The outer shell of a toy robot's left thigh; 100,000 a year. Datum: the hip's axis and the leg's centre plane. The inner shell, with the screws' heads, meets it 7.5 mm inside that plane.

The leg swings ±10° on a 6 mm steel shaft ending 11.5 mm outside the plane, with up to 190 N across it. A link on a shaft 22 mm ahead of the hip has a hub that ends 5 mm outside the plane and must not slide off.

Two shin halves close from front and back round the thigh, 34 mm deep there and centred 11 mm ahead of the hip. From their joint, a ledge 64.2 mm below the hip rises at 0.6° and a rim 55.6 mm below falls at 1.5°; the knee must have no play. A cap with a 13.1 mm bore sits 18 mm ahead, 45 mm below. A forearm swings past at 25.7 mm.

The shell is a hip bearing, a knee joint and a cover in one, moulded in ABS with 1.6 mm walls and opened straight outward.

A 10 mm boss inside carries the hip's shaft in a blind bore. About 8 mm of shaft bears in it, so even the whole 190 N would press with only 190 / (6 × 8) = 4 MPa. A thin rib faces the link's hub at 0.3 mm and keeps it on its shaft without another clip.

At the knee, two lugs 24 mm wide stand 2 mm out of the side. The lower rests on the shin's ledge and the upper lies under its rim. Both follow the slopes, so the shin's halves wedge them as they close and take out the play. A 13 mm spigot places the knee cap.

The 20 mm lobe near the hip ends 23.1 mm from the centre plane, which leaves 2.6 mm to the forearm at its closest. Three bosses with spigots and deep pilots take the screws, so none shows outside.

The model, in build123d:

```python
"""Left thigh outer. x runs outward from the leg's centre plane, -y is ahead and z is the height from the floor; the hip's axis lies at y = 11, z = 155."""

import math
from functools import cache
from build123d import *

LEG_X = 38.5  # each leg's centre plane from the robot's
KNEE_Z = 110
HIP_Z = 155
STEP = 10  # swing of a leg, each way
PIVOT_Y = 11  # hip and ankle
LINK_Y = -11  # the parallelogram's link; the weight stands between link and leg, and takes up the play of all four pivots
HIP = (PIVOT_Y, HIP_Z)
WALL = 1.6
FILLET = WALL / 2  # inside corners between walls
ROOT = 0.6  # at the roots of ribs and bosses
DRAFT = 1
SHELL_DRAFT = 1.5
BOSS_DRAFT = 0.6
LEAD_IN = 0.3
FIT = 0.1  # a side, between pieces that are set together
LEG_PLAY = 0.15  # on the diameter of the parallelogram's bearings, which run on steel
PRESS = 0.03  # interference on the diameter of knurled pins and motor shafts
SCREW_D = 2.6
PILOT_D = 2.1
PILOT_DEPTH = 7.5
CLEAR_D = 2.9
BOSS_D = 5.5
WELL_D = 5.6
WELL_BOSS_D = 8.4
WELL_FLOOR = 2
WELL_ROOT = 0.3  # round the floor of a well or socket: all that the screw's head or the spigot leaves
SPIGOT = 1.5
SIDE = Plane.YZ  # u = y, v = z, heights toward +x
BACK = -1
CUT = Mode.SUBTRACT


def tan(degrees):
    return math.tan(math.radians(degrees))


def polar(radius, degrees, about=(0, 0)):
    return about[0] + radius * math.cos(math.radians(degrees)), about[1] + radius * math.sin(math.radians(degrees))


def rect(u0, u1, v0, v1, r=0):
    return [(u0, v0, r), (u1, v0, r), (u1, v1, r), (u0, v1, r)]


def inset(points, by):
    """The outline moved inward; its corner radii follow."""
    flat = [Vector(p[0], p[1]) for p in points]
    way = math.copysign(1, sum(a.cross(b).Z for a, b in zip(flat, flat[1:] + flat[:1])))
    moved = []
    for k, p in enumerate(points):
        a, b = (flat[k] - flat[k - 1]).normalized(), (flat[(k + 1) % len(flat)] - flat[k]).normalized()
        q = flat[k] + Vector(-a.Y - b.Y, a.X + b.X) * (way * by / (1 + a.dot(b)))
        r = p[2] if len(p) > 2 else 0
        moved.append((q.X, q.Y, max(r - math.copysign(1, way * a.cross(b).Z) * by, 0.3) if r else 0))
    return moved


def ring(plane, points, height, like):
    """An outline in space: control points and weights of its sides and round corners. height is a number, or (at u = v = 0, rise in u, rise in v)."""
    h, du, dv = height if isinstance(height, tuple) else (height, 0, 0)
    at = [plane.from_local_coords((p[0], p[1], h + du * p[0] + dv * p[1])) for p in points]
    base, corners = [Vector(p[0], p[1]) for p in like], []
    for k, p in enumerate(at):
        a, b = at[k - 1] - p, at[(k + 1) % len(at)] - p
        turn = 180 - (base[k - 1] - base[k]).get_angle(base[(k + 1) % len(at)] - base[k])
        r = points[k][2] if len(like[k]) > 2 and like[k][2] else 0
        back = r * tan(turn / 2)
        corners.append(([p + a.normalized() * min(back, 0.48 * a.length), p, p + b.normalized() * min(back, 0.48 * b.length)], [1, math.cos(math.radians(turn / 2)), 1]) if r else ([p], [1]))
    sides = [([a[0][-1], b[0][0]], [1, 1]) for a, b in zip(corners, corners[1:] + corners[:1])]
    return [part for pair in zip(corners, sides) for part in pair if len(part[0]) > 1]


def form(plane, *levels):
    """A loft through levels (height, outline). A level (height, outline, fullness) is not passed through: it rounds the step between its neighbours (0.7 an ellipse, 2 nearly square)."""
    rings = [ring(plane, level[1], level[0], levels[0][1]) for level in levels]
    stops = [k for k, level in enumerate(levels) if len(level) == 2]
    faces = []
    for a, b in zip(stops, stops[1:]):
        pull = [level[2] if len(level) > 2 else 1 for level in levels[a:b + 1]]
        for strip in zip(*rings[a:b + 1]):
            rows = [points for points, _ in strip]
            if len(rows) == len(rows[0]) == 2 and abs((rows[0][1] - rows[0][0]).cross(rows[1][0] - rows[0][0]).normalized().dot(rows[1][1] - rows[0][0])) < 1e-8:
                faces.append(Face(Wire.make_polygon([*rows[0], *reversed(rows[1])])))
            else:
                faces.append(Face.make_bezier_surface(rows, [[w * f for w in strip[0][1]] for f in pull]))
    for end in (rings[0], rings[-1]):
        faces.append(Face(Wire([Edge.make_line(*p) if len(p) == 2 else Edge.make_bezier(*p, weights=w) for p, w in end])))
    return Solid(Shell(faces))


def wire(plane, points, height):
    return Wire([Edge.make_line(*p) if len(p) == 2 else Edge.make_three_point_arc(p[0], (p[0] + p[1] * 2 * w[1] + p[2]) / (2 + 2 * w[1]), p[2]) for p, w in ring(plane, points, height, points)])


def pad(plane, points, root, tip, draft=DRAFT):
    """An extrusion from the height root to tip, which narrows toward tip (widens, if draft is negative)."""
    if not draft:
        return Solid.extrude(Face(wire(plane, points, root)), plane.z_dir * (tip - root))
    return form(plane, (root, points), (tip, inset(points, abs(tip - root) * tan(draft))))


def turned(plane, at, *profile):
    """A revolve about the plane's normal through at, from steps (diameter, height) or (diameter, height, radius)."""
    points = [(d / 2, *rest) for d, *rest in profile]
    points = [(0, points[0][1])] * bool(points[0][0]) + points + [(0, points[-1][1])] * bool(points[-1][0])
    outline = wire(Plane.XZ, points, 0) if any(p[2:] for p in points) else Wire.make_polygon([(r, 0, h) for r, h in points])
    return plane.location * Pos(*at) * Rot(0, 0, 37) * Solid.revolve(Face(outline), 360, Axis.Z)


def peg(plane, at, d, root, tip, draft=0.0):
    """A round pin or hole, d across at the height root, which narrows toward tip."""
    return turned(plane, at, (d, root), (d - 2 * abs(tip - root) * tan(draft), tip))


def half(plane, side):
    return pad(plane, rect(-400, 400, -400, 400), 0, side * 200, 0)


def soft(plane, rim, depth, edge, wall=0.0):
    """A drafted half body with a flat top and a rounded edge. With wall: the room inside."""
    way, rim = math.copysign(1, depth), inset(rim, wall)
    depth, edge = abs(depth) - wall, max(edge - wall, 0.5)
    lean = lambda h: inset(rim, h * tan(SHELL_DRAFT))
    return form(plane, (0, rim), (way * (depth - edge), lean(depth - edge)), (way * depth, lean(depth), 0.71), (way * depth, inset(lean(depth), edge)))


def strip(path, width):
    """The outline of a line of that width along a path."""
    flat = [Vector(*p[:2]) for p in path]
    ways = [(b - a).normalized() for a, b in zip(flat, flat[1:])]
    sides = [Vector(-a.Y - b.Y, a.X + b.X) * (width / 2 / (1 + a.dot(b))) for a, b in zip(ways[:1] + ways, ways + ways[-1:])]
    return [(q.X, q.Y) for q in [p + s for p, s in zip(flat, sides)] + [p - s for p, s in zip(flat, sides)][::-1]]


def slot(a, b, width):
    """The outline of a round-ended bar from a to b."""
    way = (Vector(*b) - Vector(*a)).normalized() * (width / 2)
    return [(*p, 0.47 * width) for p in strip([tuple(Vector(*a) - way), tuple(Vector(*b) + way)], width)]


def arc_slot(plane, about, radius, start, end, width, root, tip, draft=0.0):
    """A round-ended slot along an arc, between two angles, which widens toward tip."""
    def outline(wide, height):
        at = lambda r, angle: plane.from_local_coords((*polar(r, angle, about), height))
        low, high, beyond = radius - wide / 2, radius + wide / 2, math.degrees(wide / 2 / radius)
        corners = [at(low, start), at(low, (start + end) / 2), at(low, end), at(radius, end + beyond), at(high, end), at(high, (start + end) / 2), at(high, start), at(radius, start - beyond), at(low, start)]
        return Wire([Edge.make_three_point_arc(*corners[k:k + 3]) for k in range(0, 8, 2)])
    if not draft:
        return Solid.extrude(Face(outline(width, root)), plane.z_dir * (tip - root))
    return Solid.make_loft([outline(width, root), outline(width + 2 * abs(tip - root) * tan(draft), tip)], ruled=True)


def trenches(body, plane, outlines, root, tip):
    """Cutters for panel lines and recesses, which reach down to a slightly shrunk body."""
    return [solid for points in outlines for solid in (pad(plane, points, root, tip, -BOSS_DRAFT) - body).solids()]


def bore(plane, at, d, mouth, end, draft=0.0):
    """A hole with a lead-in at its mouth."""
    way = math.copysign(LEAD_IN, end - mouth)
    return turned(plane, at, (d + 2 * LEAD_IN, mouth), (d, mouth + way), (d - 2 * abs(end - mouth) * tan(draft), end))


def posts(plane, places, side, tip=0.0, d=BOSS_D, reach=45):
    """Screw bosses, to be left standing in a shell's room: they end at the height tip."""
    return [peg(plane, at, d, tip, side * reach, -BOSS_DRAFT) for at in places]


def pilots(plane, places, side, top=0.0, depth=PILOT_DEPTH):
    return [turned(plane, at, (SCREW_D + 0.1, top), (PILOT_D, top + side * 0.5), (PILOT_D - 2 * depth * tan(BOSS_DRAFT), top + side * depth)) for at in places]


def wells(plane, places, side, floor=0.0, d=WELL_D, reach=45, root=WELL_ROOT):
    """The sunk holes for screw heads; each leaves a floor with a clearance hole."""
    seat = floor + side * WELL_FLOOR
    return [turned(plane, at, (CLEAR_D, floor), (CLEAR_D, seat), (d, seat, root), (d + 2 * abs(side * reach - seat) * tan(BOSS_DRAFT), side * reach)) for at in places]


def round_roots(room, plane, radius=ROOT, beyond=FIT):
    """Rounds the roots of the ribs or bosses that were last left standing in a room; they lie beyond that distance from the plane at which it is open."""
    fillet([edge for edge in room.edges(Select.NEW) if abs(plane.to_local_coords(edge.center()).Z) > beyond], radius)


def clamshell(skin, room, plane, side, screws=(), heads=BACK, depth=PILOT_DEPTH, rounded=()):
    """The half of a shell on that side, with its screw bosses: wells and sockets on the side of the heads, spigots and pilot holes on the other.
    rounded: the screws whose bosses stand free of the walls, and have a round root."""
    with BuildPart() as outer:
        add(skin & half(plane, side), clean=False)
        if screws and side == heads:
            add(wells(plane, screws, side, side * SPIGOT), mode=CUT)
        elif screws:
            add([turned(plane, at, (BOSS_D, 0), (BOSS_D - 0.15, -side * SPIGOT, WELL_ROOT)) for at in screws])
    with BuildPart() as inner:
        add(room & half(plane, side), clean=False)
        d = WELL_BOSS_D if side == heads else BOSS_D
        if rounded:
            add(posts(plane, rounded, side, d=d), mode=CUT)
            round_roots(inner, plane)
        if plain := [at for at in screws if at not in rounded]:
            add(posts(plane, plain, side, d=d), mode=CUT)
        if screws:
            socket = [(BOSS_D + 0.1 + 2 * LEAD_IN, 0), (BOSS_D + 0.1, side * LEAD_IN), (BOSS_D + 0.1, side * SPIGOT, WELL_ROOT)]
            add([turned(plane, at, *socket) for at in screws] if side == heads else pilots(plane, screws, side, -side * SPIGOT, depth))
    return outer.part, inner.part


@cache
def moulding(skin, room):
    """A shell is its skin, which the mould's cavity forms, less its room, which the core forms."""
    with BuildPart() as shell:
        add(skin, clean=False)
        add(room, mode=CUT)
    return shell.part


HIP_SHAFT = (6, 100)
PIN_D = 3
HIP_CLIP = (5, 11, 0.7)  # DIN 6799: groove, outside, thickness; keeps a leg on the shaft, and is pushed on through the thigh's top
HIP_CLIP_X = 26.2
ROCKER_Y, ROCKER_Z = 3, 183
BARREL_D = 7
LEVER_T = 4
ROD_PIN = (-5, 179)  # y, z on the thigh's lever
ROD_X = 26.2
LINK_HUB_END = 5
LINK_HUB_TIP = 7.6
THIGH_R = 20.4
THIGH_W = 17.5
THIGH_SPLIT = -7.5
THIGH_TOP = [(*polar(THIGH_R / math.cos(math.pi / 8), 202.5 - 45 * k, (0, HIP_Z)), THIGH_R) for k in range(6)]
THIGH_FOOT = 17  # half the depth of its lower end, which the shin's halves grip
THIGH = [(-THIGH_FOOT, 87, 2), (-THIGH_FOOT, 106, 30), (-18.3, 139, 30), *THIGH_TOP, (THIGH_FOOT, 106, 30), (THIGH_FOOT, 87, 2)]
THIGH_SCREWS = [(2, 134), (0, 95), (0, 161)]
THIGH_BUMP = (-13.4, 151.4)
BUMP_H = 30.6  # its outer end, from the thigh's parting; a hanging forearm swings past it
KNEE_CAP = (-7, KNEE_Z)
SHIN_TOP = 101
SHIN_SEAT = 90.8  # the rib on which the thigh stands
THIGH_PLANE = SIDE.offset(THIGH_SPLIT)


def knee_lugs():
    """Two on each side of the thigh: the lower stands on the shin's rib and the upper lies under its rim, so that the shin's halves wedge them as they close."""
    reach, rim = 12, SHIN_TOP - WALL
    seat = lambda y: SHIN_SEAT + abs(y) * tan(BOSS_DRAFT)
    roof = lambda y: rim - abs(y) * tan(SHELL_DRAFT)
    return [[(y, level(y)) for y in (-reach, 0, reach)] + [(reach - 1, level(0) + thick), (1 - reach, level(0) + thick)] for level, thick in ((seat, 1.8), (roof, -1.9))]


@cache
def thigh_forms(side):
    face = side * THIGH_W - THIGH_SPLIT  # height of the flat side
    hub = HIP_CLIP_X - 0.2 - LEG_X - THIGH_SPLIT  # and of the inner bearing's end
    plane, edge, link, d = THIGH_PLANE, 5 if side > 0 else 2.6, (LINK_Y, HIP_Z), HIP_SHAFT[0]
    (near, far), top, floor = [ROCKER_Y + s * (BARREL_D / 2 + 0.2) for s in (-1, 1)], ROCKER_Z + 3.4, ROCKER_Z - 4
    lever = [(-10, 166, 0), (-10, 181, 3), (near - 4.5, top, 1), (near, top, 0.6), (near, floor, 0.8), (far, floor, 0.8), (far, top, 0.6), (far + 4.5, top, 1), (far + 6.5, floor, 3), (far + 6.5, 166, 0)]
    eye = peg(plane, ROD_PIN, 6, face + 1, ROD_X - LEG_X - THIGH_SPLIT - 0.15, DRAFT)
    with BuildPart() as skin:
        add(soft(plane, THIGH, face, edge))
        bump = [(20, 0), (19.6, BUMP_H - 4.2), (18.2, BUMP_H - 1.4), (14, BUMP_H - 0.2), (0, BUMP_H)] if side > 0 else [(20, 0), (19.4, -1.2), (17.4, -2.4), (13, -3.2)]
        add(trenches(soft(plane, THIGH, face, edge, 0.4), plane, [rect(-25, -9, 139.2, 139.8)], 0, face + side), mode=CUT)  # panel line
        add(turned(plane, THIGH_BUMP, *bump))
        add(turned(plane, (9.2, KNEE_Z + 1.6), (14, face - side * 4), (13.6, face + side * 4.6), (11.4, face + side * 6)))  # rear knee boss
        add(peg(plane, KNEE_CAP, 13, face - side * 3, face + side * 3))  # spigot of the knee cap
        add([pad(plane, lug, face - side, face + side * 2, 0) for lug in knee_lugs()])
        if side < 0:
            add([pad(plane, lever, face + LEVER_T, face, BOSS_DRAFT), eye])
            add([peg(plane, ROD_PIN, PIN_D - PRESS, face - 1, face + 5.05), turned(plane, HIP, (d + 1.2, face), (d, face + 0.6))], mode=CUT)
    with BuildPart() as room:
        add(soft(plane, THIGH, face, edge, WALL))
        add(pad(plane, rect(-15, 15, 80, 95), 0, face - side * 3.2))  # link and wires leave here
        add(turned(plane, (9.2, KNEE_Z + 1.6), (10, 0), (9.4, face + side * 4.2, FILLET)))
        add(turned(plane, KNEE_CAP, (10.2, 0), (9.6, face + side * 1.4, FILLET)))
        if side > 0:
            add(turned(plane, THIGH_BUMP, (16.2, 0), (15.6, BUMP_H - 2.6, FILLET)))
            add(posts(plane, [HIP], 1, 10, d + 4), mode=CUT)
            round_roots(room, plane)
            add(pad(plane, slot((LINK_Y, HIP_Z - 5), (LINK_Y, HIP_Z + 5), 1.4), LINK_HUB_END + 0.3 - THIGH_SPLIT, 35, -BOSS_DRAFT), mode=CUT)  # keeps the link on its shaft
            round_roots(room, plane, beyond=BUMP_H - 3.6)
            add(bore(plane, HIP, d + LEG_PLAY + 0.15, 10, 21, BOSS_DRAFT))
        else:
            add(pad(plane, rect(-10.6, PIVOT_Y + HIP_CLIP[1] / 2 + 0.6, 165.6, 190), 0, face + LEVER_T, BOSS_DRAFT) - eye)
            add([pad(plane, rect(-19, -4.4, HIP_Z - 10, HIP_Z + 10, 2), face + 3.6, face, -BOSS_DRAFT), *posts(plane, [HIP], -1, hub, d + 3.6)], mode=CUT)
            add(peg(plane, HIP, d + LEG_PLAY + 0.1, hub, face - 1, BOSS_DRAFT))
            add(arc_slot(plane, HIP, PIVOT_Y - LINK_Y, 180 - STEP, 180 + STEP, LINK_HUB_TIP + 0.1, face - 0.2, face + 3.8, BOSS_DRAFT))  # the link's hub meets its ends at the end of a step
    return clamshell(skin.part, room.part, plane, side, THIGH_SCREWS, heads=-1, depth=18, rounded=THIGH_SCREWS[::2])


result = moulding(*thigh_forms(1))
```
